- The arm-side wall of an air pad that wraps half of a robot's upper arm and senses touch by pressure.
- Datum: the chamber's middle on the weld plane; x runs round the arm, y along it, z towards the arm.
- Outer film: welded to this one round a chamber of 164 × 128 mm, and along three lines parallel to y at x = −46, 0 and 46, each 52 mm long between the centres of its ends.
- Air fitting: a 4.83 mm thread at (57, −56), with a flange 11 mm across that must seal.
- Closures: 38 mm tape, sewn on near x = −114 and on a flap that folds away from the arm at x = 91.
- Pressure: 8.6 kPa at rest, up to 34.5 kPa when pushed.
- It must bend by hand and weld airtight. Ten a year.

A flat film would pucker at the welds when filled, and the fitting would sit on a curve. I form the film to its filled shape instead, from soft PVC, which thermoforms and welds by radio frequency. The finished wall is 0.38 mm.

The three welds divide the chamber into four cells, and the pad bends between them. Each weld is a 4 mm bar with round eyes 12.5 mm across, because a narrow end is where peeling would start. The dents have 30° of draft, so the film lifts off its tool.

A flat seat 12 mm across surrounds the 4.9 mm port hole, so the fitting's flange seals on a plane.

At x = 91 the film folds by 73° with a 3 mm radius. The flap is 44 mm long, enough for the 38 mm tape. The rim is trimmed after forming, with rounded notches that don't start a tear.

The model, in build123d:

```python
"""Left pad inner film."""

from functools import cache
from math import copysign, cos, exp, hypot, radians, tan
from types import SimpleNamespace as Sizes
from build123d import *

BOTH = (-1, 1)
ON = (Align.CENTER, Align.CENTER, Align.MIN)
UNDER = (Align.CENTER, Align.CENTER, Align.MAX)


def corners(x, y):
    return [(i * x, j * y) for i in BOTH for j in BOTH]


FILM = 0.38
BONE_LONG, BONE_EYE, BONE_BAR = 52, 12.5, 4  # dog-bone welds, from eye to eye
BONE_FLARE, BONE_UNDER, BONE_REACH = 30, 2.2, 14  # draft on the dents of the welds
CHAMBER_HIGH, CORNER_PULL = 128, (0.04, 0.11)  # the filled chamber draws its edges in between the corners
ROUNDING, SUNK = 8, 2  # how fast the wall rises from a weld, and how deep it starts
FOLD, NET, RIM_CORNER, RIM_NOTCH = 3, 9, 2, 5.5  # the notches as the trimming cutter leaves them
CLOSURE_MATED = 2.5
PORT_SEAT = 12
PORT_HOLE = 4.9
FORE_COINS = [(-21, 0), (21, 0)]
COIN_SEATS = {"right": (corners(17, 10), -11.8), "front": (FORE_COINS, 44.6), "back": (FORE_COINS, 44.6)}  # flats of the inner films, and their level
LAP = CLOSURE_MATED + 2 * FILM
PADS = {
    # x along the pad, y up the arm, z the way it is drawn off its tool; fill and ports: (-z film, +z film)
    "left": Sizes(long=164, pitch=46, fill=(12, 12), folds=((-160, 60), (91, 73)), deep=42, ports=([(-57, -50)], [(57, -56)]),
                  rim=[(-150, 93), (-95, 96), (-70, 92), (-69, 105), (-42, 97), (0, 94), (34, 97), (34, 77), (60, 78), (84, 84), (115, 84),
                       (115, -96), (84, -96), (41, -90), (-38, -88), (-108, -98), (-150, -93)]),
    "right": Sizes(long=152, pitch=40, fill=(13, 12), folds=((-85, 65), (85, 87)), deep=44, ports=([(-10, -54)], [(50, -50)]),
                   rim=[(-115, 84), (-83, 84), (-83, 106), (-40, 103), (-38, 79), (115, 79), (115, -90), (-40, -87), (-78, -94), (-115, -94)]),
    "front": Sizes(long=168, pitch=46, fill=(11, 13), deep=19, ports=([(23, 48), (-23, 48)], []),
                   rim=[(-90, 78), (-49, 78), (-46, 103), (-31, 103), (-23, 88), (-5, 88), (15, 83), (45, 83), (53, 94), (90, 94),
                        (90, -79), (45, -79), (26, -72), (-17, -73), (-40, -66), (-56, -79), (-90, -79)]),
    "back": Sizes(long=168, pitch=46, fill=(11, 12), deep=19, ports=([(-23, 48), (23, 48)], []),
                  rim=[(-90, 88), (55, 88), (64, 98), (90, 98), (90, -86), (64, -86), (55, -79), (-90, -79)]),
}
FLAP_DRAFT = tan(radians(3))
FORE_FLAT = 18
FORE_CROWN = 3
FORE_BONE = 43
FORE_CHAMBER = 0.96
FORE_ROWS = [  # up the arm, to the left closure, to the right closure, to the front, to the back, fullness of the section
    (-96, 74, 74, 55, 68, 0.7), (-80, 73, 73, 55, 68, 0.7), (-65, 71, 72, 57, 67, 0.66), (-48, 73, 74, 58, 61, 0.64), (-30, 74, 69, 58, 58, 0.64),
    (-5, 74, 68, 58, 58, 0.64), (18, 72, 70, 58, 58, 0.64), (35, 71, 76, 58, 58, 0.64), (50, 69, 78, 58, 58, 0.66), (66, 67, 74, 58, 58, 0.73),
    (85, 67, 74, 59, 58, 0.83), (114, 68, 75, 61, 58, 0.87)]


def fore_row(y):
    """The sizes of the closed sleeve at height y, on a smooth curve through its rows."""
    k = max(i for i, row in enumerate(FORE_ROWS[:-1]) if row[0] <= y)
    before, a, b, after = (FORE_ROWS[min(max(i, 0), len(FORE_ROWS) - 1)] for i in range(k - 1, k + 3))
    step = b[0] - a[0]
    t = (y - a[0]) / step
    return [(1 + 2 * t) * (1 - t) ** 2 * a[i] + t * t * (3 - 2 * t) * b[i]
            + t * (1 - t) * step * ((1 - t) * (b[i] - before[i]) / (b[0] - before[0]) - t * (after[i] - a[i]) / (after[0] - a[0])) for i in range(1, 6)]


def fore_section(name, y):
    """Half widths (-x, +x), crown and fullness of a forearm pad; the front pad's flaps lie outside the back pad's."""
    left, right, front, back, full = fore_row(y)
    return ((left + LAP / 2, right + LAP / 2), front, full) if name == "front" else ((right - LAP / 2, left - LAP / 2), back, full)


def weld_level(name, x, y):
    """Height of the surface on which a pad's two films meet."""
    if name in ("left", "right"):
        return 0
    halves, crown, full = fore_section(name, y)
    arch = lambda t: (1 - t) ** 2 * (1 + 2 * t) + 3 * full * t * t * (1 - t)  # half of the arch, from its foot
    foot, top, edge = 0, 1, halves[1] if x > FORE_CROWN else -halves[0]
    for _ in range(30):
        t = (foot + top) / 2
        foot, top = (t, top) if arch(t) * abs(edge - FORE_CROWN) > abs(x - FORE_CROWN) else (foot, t)
    return FORE_FLAT + (crown - FORE_FLAT) * arch(1 - t)


def wall_point(name, side, u, v):
    """A point of the filled wall, u along the pad and v up from the chamber's middle."""
    pad, flat = PADS[name], name in ("left", "right")
    gaps = [pad.long / 2 - u, pad.long / 2 + u, CHAMBER_HIGH / 2 - v, CHAMBER_HIGH / 2 + v]
    for bone in (-pad.pitch, 0, pad.pitch):
        bar = hypot(u - bone, max(abs(v) - BONE_LONG / 2, 0)) - BONE_BAR / 4
        eye = hypot(u - bone, abs(v) - BONE_LONG / 2) - BONE_EYE / 2 + 1
        gaps.append(hypot(max(min(bar, eye), 0), 2.2))
    creases = [hypot(2 * (u - bone), 15) for bone in (-pad.pitch, 0, pad.pitch)] if flat else [hypot(2 * (abs(v) - BONE_LONG / 2), 13)]
    free = sum(max(gap, 1e-3) ** -2 for gap in gaps + creases) ** -0.5
    rise = (pad.fill[side > 0] * 1.25 + SUNK) * (1 - exp(-free / ROUNDING)) - SUNK
    if flat:
        return Vector(u * (1 + CORNER_PULL[0] * (2 * v / CHAMBER_HIGH) ** 4), v * (1 + CORNER_PULL[1] * (2 * u / pad.long) ** 4), side * rise)
    beyond = max(abs(u) - pad.pitch, 0) / (pad.long / 2 - pad.pitch)
    end = FORE_CHAMBER * fore_section(name, v)[0][u > 0]
    x = (min(abs(u) / pad.pitch, 1) * FORE_BONE + (end - FORE_BONE) * beyond * (1.3 - 0.3 * beyond)) * (1 if u > 0 else -1)
    return Vector(x, v, weld_level(name, x, v) + side * rise * (1 + beyond * (0.8 if side > 0 else 0.2)))


@cache
def wall_grid(name, side):
    """The net of a wall: four bays along the pad by three up it, which meet at the eyes of the dog-bones."""
    pad = PADS[name]
    steps = lambda *marks: [a + (b - a) * k / NET for a, b in zip(marks, marks[1:]) for k in range(NET)] + [marks[-1]]
    along = steps(-pad.long / 2, -pad.pitch, 0, pad.pitch, pad.long / 2)
    return [[wall_point(name, side, u, v) for u in along] for v in steps(-CHAMBER_HIGH / 2, -BONE_LONG / 2, BONE_LONG / 2, CHAMBER_HIGH / 2)]


def port_level(name, side, x, y):
    """Height of the flat seat of an air port, on the air side of the film."""
    return side * round(max(side * p.Z for row in wall_grid(name, side) for p in row if hypot(p.X - x, p.Y - y) < PORT_SEAT * 0.8), 1)


def dog_bone(skin):
    """The dent of a weld, which widens away from the weld surface."""
    size = lambda across, z: across / 2 - skin / cos(radians(BONE_FLARE)) + z * tan(radians(BONE_FLARE))
    with BuildPart() as part:
        with BuildSketch(Plane.XZ):
            Polygon(*((i * size(BONE_BAR, z), z) for i, z in ((-1, -BONE_UNDER), (1, -BONE_UNDER), (1, BONE_REACH), (-1, BONE_REACH))), align=None)
        extrude(amount=BONE_LONG / 2, both=True)
        with Locations(*[(0, j * BONE_LONG / 2, -2 * BONE_UNDER) for j in BOTH]):
            Cone(size(BONE_EYE, -2 * BONE_UNDER), size(BONE_EYE, BONE_REACH), BONE_REACH + 2 * BONE_UNDER, align=ON)
    return part.part


def wall_bays(name, side, skin):
    """The net of a wall, grown by skin, and its bays."""
    grid = wall_grid(name, side)
    near = lambda i, j: grid[min(max(i, 0), len(grid) - 1)][min(max(j, 0), len(grid[0]) - 1)]
    normal = lambda i, j: (near(i, j + 1) - near(i, j - 1)).cross(near(i + 1, j) - near(i - 1, j)).normalized()
    net = [[p + normal(i, j) * side * skin for j, p in enumerate(row)] for i, row in enumerate(grid)]
    return net, [Face.make_bezier_surface([row[j:j + NET + 1] for row in net[i:i + NET + 1]]) for i in range(0, 3 * NET, NET) for j in range(0, 4 * NET, NET)]


def pillow(name, side, skin):
    """The air under one film, grown by skin."""
    (net, bays), pad = wall_bays(name, side, skin), PADS[name]
    seats = [(x, y, port_level(name, side, x, y)) for x, y in pad.ports[side > 0]]
    if side < 0 and name in COIN_SEATS:
        seats += [(x, y, COIN_SEATS[name][1]) for x, y in COIN_SEATS[name][0]]
    down = Vector(0, 0, -side * 26)
    border = [Edge.make_bezier(*line[k:k + NET + 1]) for line in (net[0], net[-1], [row[0] for row in net], [row[-1] for row in net]) for k in range(0, len(line) - 1, NET)]
    with BuildPart() as part:
        add(Solid(Shell([*bays, *(Face.extrude(edge, down) for edge in border), *(bay.translate(down) for bay in bays)])))
        for x, y, level in seats:
            with Locations(Plane((x, y, level + side * skin), z_dir=(0, 0, side))):
                Cone(PORT_SEAT / 2 + skin + 2, PORT_SEAT / 2 + skin, 12, align=UNDER)
        pitch = pad.pitch if name in ("left", "right") else FORE_BONE
        for x in (-pitch, 0, pitch):
            slope = (weld_level(name, x + 1, 0) - weld_level(name, x - 1, 0)) / 2
            add(Plane((x, 0, weld_level(name, x, 0)), x_dir=(1, 0, slope), z_dir=(-side * slope, 0, side)) * dog_bone(skin), mode=Mode.SUBTRACT)
    return part.part


def arch_section(name, y, lift, floor):
    (left, right), crown, full = fore_section(name, y)
    top, flank = crown + lift, lambda x, z: (x - copysign(FLAP_DRAFT, x) * z, z)
    with BuildLine() as outline:
        for x in (right + lift, -left - lift):
            Bezier(flank(x, FORE_FLAT), flank(x, FORE_FLAT + full * (top - FORE_FLAT)), (FORE_CROWN + full * (x - FORE_CROWN), top), (FORE_CROWN, top))
        Polyline(flank(-left - lift, FORE_FLAT), flank(-left - lift, floor), flank(right + lift, floor), flank(right + lift, FORE_FLAT))
    return Plane.XZ.offset(-y) * Face(Wire(outline.edges()))


@cache
def weld_block(name, lift):
    """All that lies below a pad's weld surface, raised by lift."""
    pad = PADS[name]
    floor = -pad.deep - 8
    with BuildPart() as part:
        if name in ("left", "right"):
            (x0, angle0), (x1, angle1) = pad.folds
            fold = lambda x, angle, way: x + way * lift * tan(radians(angle / 2))
            foot = lambda x, angle, way: (fold(x, angle, way) + way * (lift - floor) / tan(radians(angle)), floor)
            with BuildSketch(Plane.XZ) as section:
                Polygon(foot(x0, angle0, -1), foot(x1, angle1, 1), (fold(x1, angle1, 1), lift), (fold(x0, angle0, -1), lift), align=None)
                fillet(section.vertices().group_by(Axis.Y)[-1], FOLD + lift)
            extrude(amount=115, both=True)
        else:
            loft([arch_section(name, y, lift, floor - 2) for y in range(FORE_ROWS[0][0], FORE_ROWS[-1][0] + 1, 14)])
            split(bisect_by=Plane.XY.offset(floor))
    return part.part


@cache
def under_film(name, side, skin):
    """All that lies below one face of a film: skin 0 is its air side, FILM its outside."""
    with BuildPart() as part:
        add(weld_block(name, side * skin))
        add(pillow(name, side, skin), mode=Mode.ADD if side > 0 else Mode.SUBTRACT)
    return part.part


def pad_rim(name):
    points = [Vector(point) for point in PADS[name].rim[::-1]]
    notches = [b for a, b, c in zip(points[-1:] + points, points, points[1:] + points) if (b - a).cross(c - b).Z < 0]
    with BuildSketch() as rim:
        Polygon(*points, align=None)
        for radius, chosen in ((RIM_NOTCH, notches), (RIM_CORNER, [point for point in points if point not in notches])):
            fillet([vertex for vertex in rim.vertices() if Vector(vertex) in chosen], radius)
    return rim.sketch


def between(upper, lower):
    """The thin solid between the tops of two blocks that share their floor and their ends."""
    def caps(block):
        flat = block.faces().filter_by(GeomType.PLANE)
        return flat.sort_by(Axis.Z)[0], flat.sort_by(Axis.Y)[0], flat.sort_by(Axis.Y)[-1]

    tops = [face for block in (upper, lower) for face in block.faces() - ShapeList(caps(block))]
    edges = [face for a, b in zip(caps(upper), caps(lower)) for face in (a - b).faces()]
    return Solid(Shell(tops + edges))


name = "left"
side = 1

pad = PADS[name]
top, bottom = (FILM, 0) if side > 0 else (0, FILM)  # formed to the shape that the air gives it
with BuildPart() as part:
    add(between(under_film(name, side, top), under_film(name, side, bottom)))
    extrude(Pos(0, 0, -pad.deep) * pad_rim(name), amount=150, dir=(0, 0, 1), mode=Mode.INTERSECT)
    for x, y in pad.ports[side > 0]:
        with Locations((x, y, port_level(name, side, x, y))):
            Cylinder(PORT_HOLE / 2, 4, mode=Mode.SUBTRACT)

result = part.part
```
